Behind each shaft O-ring of a pneumatic actuator, something has to hold the rubber back from the ball bearing.

Measured from the gland's end wall outward along the shaft:
- The O-ring, 8×1.5 mm, lies against that wall and needs at least 1.9 mm of length.
- The bearing's face is at 2.5 mm. Its inner ring is 10.4 mm across and turns with the 8 mm shaft; its outer ring stands still.
- The gland is bored 10.5 mm, and widens to 11.2 mm at the bearing.

Air at 1.0 MPa pushes the O-ring outward, and the load should go into the bearing's inner ring only. The part is dropped in by hand from outside, greased, at up to 60 °C. Each actuator has two, so we need 40,000 a year.

The O-ring needs 1.9 mm of the 2.5 mm, so a flat washer of 0.5 mm strip fits and leaves it 2.0 mm. I pierce and blank it from 304 stainless, which won't rust beside the seal, and tumble off the burrs that would cut the rubber.

The outside is 10.3 mm. That drops into the 10.5 mm gland, and stays inside the bearing's 10.4 mm inner ring, so the washer never rubs on the ring that stands still. The bore is 8.1 mm, which slips over the shaft and leaves too little gap for the rubber to creep into.

At 1.0 MPa the push is π/4 × (10.5² − 8²) = 36 N. The inner ring backs the washer over nearly its whole width, so it hardly bends. Both faces are alike, and it can go in either way round.

The model, in build123d:

```python
"""Back-up ring. Closes the gland, and carries the O-ring's pressure into the bearing's inner ring.

z = 0 is the face on the O-ring's side, 2.0 mm from the gland's end wall; +z points outward, to the bearing.
"""

from build123d import *

backup_d = 10.3
backup_bore = 8.1
backup_t = 0.5

with BuildPart() as ring:
    with BuildSketch():
        Circle(backup_d / 2)
        Circle(backup_bore / 2, mode=Mode.SUBTRACT)
    extrude(amount=backup_t)

result = ring.part
```
